A 50 mm stainless rudder stock turns in an upright tube of 90 mm outside diameter and needs a plain bearing at each end, eight a year for four boats. The tube's ends are bored 72 mm, a size set by the shaft seals that share the upper bore; the lower bearing takes up to 8.6 kN sideways in seawater, without grease, while the stock swings 35 degrees each way at up to 19 degrees a second. The tiller's 90 mm hub rests on the upper bearing with the rudder's weight, and a 55 mm shoulder on the stock sits just below the lower one.

The bearing must run wet and ungreased, and must not corrode the aluminium tube or the stainless stock. Acetal does this and takes up little water. A body 50 mm long brings the pressure to 8,600 / (50.4 × 50) = 3.4 N/mm², which is low for acetal at a sliding speed of under 9 mm/s.

The bore is 50.4 mm, so the bush can still swell and close in slightly when pressed without gripping the stock. The body is 0.1 mm larger than its 72 mm seat and holds by that press. Small chamfers at the body's end lead it into the tube and, in the upper bush, the stock into it.

A flange of 86 × 5 mm stays within the tube's outside. On top it is the thrust face for the tiller; below, the stock's shoulder keeps it from dropping out. One turned piece therefore serves both ends.

CAD program (build123d, mm):

```python
"""Rudder bush. The stock's collar keeps the lower one in, and the tiller the upper one."""

from collections import namedtuple
from build123d import *

Bush = namedtuple("Bush", "bore seat length flange_d flange_t press")  # press: so much over its seat
RUDDER_BUSH = Bush(50.4, 72, 50, 86, 5, 0.1)


def outline(points, mode=Mode.ADD):
    """A polygon in the open sketch, whichever way round its points run."""
    area = sum(a[0] * b[1] - b[0] * a[1] for a, b in zip(points, [*points[1:], points[0]]))
    return Polygon(*(points if area > 0 else points[::-1]), align=None, mode=mode)


def turned(*points):
    """Adds a profile of radii and heights, revolved about z."""
    with BuildSketch(Plane.XZ) as profile:
        outline(points)
    revolve(profile.sketch, Axis.Z)


size = RUDDER_BUSH

bore, seat = size.bore / 2, (size.seat + size.press) / 2
with BuildPart() as sleeve:
    turned((bore + 0.5, -size.length), (seat - 0.5, -size.length), (seat, -size.length + 0.5), (seat, 0), (size.flange_d / 2, 0),
           (size.flange_d / 2, size.flange_t), (bore, size.flange_t), (bore, -size.length + 0.5))

result = sleeve.part
```
